An upright of a gantry robot's bridge needs a base that holds it to the bench. Datum: the middle of the upright's back face, at its foot; x runs across, y to the rear.

What stands on the base, each with M6 threads 13 mm deep in its lower end:
- the upright, 118 wide, from y = -12 to 0; threads at (±49, -6)
- two front ribs, 12 thick, centred on x = ±35, from y = -12 to -67; threads at y = -30 and -57
- one rear rib, 12 thick, on x = 0, from y = 0 to 60; threads at y = 18 and 48

Below is a flat bench, drilled to suit the base. It takes M8 bolts, put in from above, and 6 mm dowels that set the bridge square. Nothing may stand below the underside.

The worst load is 4,010 N, up or down, acting 130 mm behind the datum: the vertical drive's peak thrust, when the ram jams. Needed: 60 a year.

The load acts behind the upright, so the base has to reach further back than forward. I mill it from 12 mm 6061-T6 plate: 144 mm wide, 77 mm to the front and 110 mm to the rear.

Four 9 mm holes take the bench bolts at x = ±61, outside the ribs, where a key reaches them. With 4,010 N upward, the base tips about its front edge. The two rear bolts then hold 4,010 × 207 / 166 = 5,000 N, or 2,500 N each. Between them the plate bends at about 72 MPa through the rear rib's screw holes, which is about a quarter of this alloy's yield strength.

Eight M6 screws come from below. Their counterbores are 6.5 mm deep for 6 mm heads, so the base sits flat and 5.5 mm of plate stays under each head. Two 6 mm dowel holes lie 50 mm apart at y = 90.

The part in FreeCAD (millimetres):

```python
"""Left base. y = 0 lies under the upright's back face; z = 0 is the underside, 12 below the upright's foot."""

import FreeCAD as App
import Part
from FreeCAD import Vector

CLEARANCE = {3: 3.4, 4: 4.5, 5: 5.5, 6: 6.6}
COUNTERBORE = {3: 6, 4: 7.5, 5: 9.5, 6: 11}
BENCH_HOLE = 9  # for M8 bench bolts
BENCH_DOWEL = 6  # H7, for the dowels that square the bridge on the bench
PLATE = 12
WIDTH, RIBS = 118, 35
BASE_MARGIN, BASE_FRONT, BASE_BACK, BASE_BOLT_INSET, BASE_SINK = 13, 77, 110, 11, 6.5
BASE_DOWEL = (25, 90)
RIB_FOOT_SCREWS = (18, 45)
SPINE_FOOT_SCREWS = (18, 48)
PZ = Vector(0, 0, 1)
BOTH = (-1, 1)


def holes(mouths, into, d, depth):
    return [Part.makeCylinder(d / 2, depth, mouth, into) for mouth in mouths]


def counterbored(mouths, into, size, through, sink):
    return [
        Part.makeCylinder(CLEARANCE[size] / 2, through, mouth, into).fuse(
            Part.makeCylinder(COUNTERBORE[size] / 2, sink, mouth, into)
        )
        for mouth in mouths
    ]


def base_bench_holes(z):
    return [
        Vector(side * (WIDTH / 2 + BASE_MARGIN - BASE_BOLT_INSET), y, z)
        for y in (BASE_BOLT_INSET + 10 - BASE_FRONT, BASE_BACK - BASE_BOLT_INSET - 10)
        for side in BOTH
    ]


def base_bench_dowels(z):
    return [Vector(side * BASE_DOWEL[0], BASE_DOWEL[1], z) for side in BOTH]


def base_screw_holes(z):
    ribs = [Vector(side * RIBS, -PLATE - x, z) for side in BOTH for x in RIB_FOOT_SCREWS]
    column = [Vector(side * (WIDTH / 2 - 10), -PLATE / 2, z) for side in BOTH]
    return ribs + column + [Vector(0, y, z) for y in SPINE_FOOT_SCREWS]


base = Part.makeBox(
    WIDTH + 2 * BASE_MARGIN,
    BASE_FRONT + BASE_BACK,
    PLATE,
    Vector(-WIDTH / 2 - BASE_MARGIN, -BASE_FRONT, 0),
)
base = base.makeFillet(2, [e for e in base.Edges if e.BoundBox.ZLength > PLATE / 2])
base = base.cut(
    holes(base_bench_holes(0), PZ, BENCH_HOLE, PLATE)
    + holes(base_bench_dowels(0), PZ, BENCH_DOWEL, PLATE)
    + counterbored(base_screw_holes(0), PZ, 6, PLATE, BASE_SINK)
)

result = base.removeSplitter()
Part.show(result)
```
